Cables pass through the middle of a robot's elbow reducer, which is full of grease. A pipe has to keep the two apart. Lengths run from the output face of the reducer's carrier.

- From 14 to 44.9 mm, the carrier has a 50 mm bore. The pipe is held here and turns with the carrier.
- From 45 to 148 mm, a fast input shaft with a 53 mm bore spins round the pipe. They must not touch.
- From 152 to 159 mm, a 50 x 62 x 7 lip seal in the elbow housing runs on the pipe, at up to 120°/s.
- The pipe may reach to 170 mm.
- A cable bundle 20 mm across lies inside and twists through 260°.

Quantity: 1,200 a year.

One end has to grip and the other has to seal, so the outside has two sizes. From 14 to 45 mm it is 50.08 mm, a press fit of 0.08 mm in the carrier that also closes the joint against grease. The rest is 49.97 mm. That suits the 50 mm lip and leaves 1.5 mm all round to the spinning shaft.

The pipe ends at 162 mm, 3 mm past the seal. At 120°/s the lip rubs at only 2.09 x 25 = 52 mm/s, so a fine-turned track will do and I leave out grinding.

I turn it from C45 tube. The 42 mm bore leaves a 4 mm wall to hold the press fit, and 11 mm round the bundle, so that the cables can twist without being squeezed. A small chamfer on the outer edge leads the pipe into the carrier. At the seal end the same 0.5 mm chamfer is too small: it narrows the pipe only to 48.97 mm, but the free lip is about 48.5 mm wide and can catch on the edge, fold and leak. So that end has a smooth chamfer from 159 to 162 mm, down to 46.5 mm across, which is 30° to the axis and leaves the track under the seal whole.

The model, in FreeCAD:

```python
"""J3 pipe."""

import FreeCAD as App
import Part
from FreeCAD import Vector

LEAD_IN = 0.5
SLIP = 0.03
PRESS = 0.05
LIGHT_PRESS = 0.03


def steps(start, *lands):
    """The line (diameter, z) of a stepped shaft or bore; each land is (diameter, where it ends)."""
    line = []
    for d, end in lands:
        line, start = line + [(d, start), (d, end)], end
    return line


J3_PIPE = steps(14, (50 + PRESS + LIGHT_PRESS, 45), (50 - SLIP, 159)) + [(46.5, 162)], steps(14, (42, 162))  # the long chamfer spreads the seal's lip


def chamfered(outer, bore):
    """The outer line and the bore line with a lead-in on each square outside corner."""
    loop = [Vector(d / 2, 0, z) for d, z in outer + bore[::-1]]
    points = []
    for k, p in enumerate(loop):
        a, b = p - loop[k - 1], loop[(k + 1) % len(loop)] - p
        size = min(LEAD_IN, a.Length / 2.5, b.Length / 2.5)
        a.normalize()
        b.normalize()
        square = size > 0.15 and a.z * b.x - a.x * b.z < -0.99
        points += [p - a * size, p + b * size] if square else [p]
    return points


def turned(outer, bore):
    """A body of revolution about z, from lines of (diameter, z)."""
    points = chamfered(outer, bore)
    section = Part.makePolygon(points + points[:1])
    return Part.Face(section).revolve(Vector(0, 0, 0), Vector(0, 0, 1), 360)


result = turned(*J3_PIPE)
Part.show(result)
```
